- The operator presses this lever down to clamp a band saw's rip fence to its rail, and lifts it 24° to free it.
- Distances run along the lever from the centre of the cam's pivot pin.
- Cam: an M10 thread that opens at 15.5 mm and runs in to the 8 mm pin. The lever must not touch the pin.
- Carriage: the lever leaves it through a slot 14 mm wide, about 20 mm from the pin.
- Knob: tapered, 20 mm across and 28 mm long, with an M10 thread 10 mm deep. Leave at least 60 mm between carriage and knob for fingers.
- Load: 150 N by hand at the middle of the knob, now and then twice that when somebody leans on it.
- Touched with oily hands; coolant mist and chips.
- 400 a year.

This is a straight round rod, 10 mm in diameter and 96 mm long, with M10 threads 10 mm long at both ends. Bright bar already has the right diameter, so only the ends are worked. It passes the 14 mm slot with 2 mm on each side.

Screwed in by its 10 mm of thread, it ends about 5 mm from the pin's centre, 1 mm clear of the pin. The knob then begins 91 mm out, which leaves some 70 mm for fingers.

The weak spot is the thread where it enters the cam. The knob's middle is 90 mm farther out, so 150 N gives 13.5 N m. Over the thread's core, 53 mm³, that is about 250 MPa, and 500 MPa when somebody leans on it. Normalised C45 yields at about 340 MPa and would stay bent. I therefore use 42CrMo4, quenched and tempered, which yields above 700 MPa.

Chrome keeps it clean and free of rust under oily hands. Both ends have 1 mm chamfers to start the threads.

The model, in CadQuery:

```python
"""Fence lever, along z from its end in the cam; z = 0 lies about 5 mm out from the centre of the cam's pivot pin."""

import cadquery as cq

LEVER_D = 10
FENCE_LEVER_L = 96


def make_pin(d, length):
    return cq.Workplane("XY").circle(d / 2).extrude(length).faces("<Z or >Z").edges().chamfer(0.1 * d)


result = make_pin(LEVER_D, FENCE_LEVER_L)
```
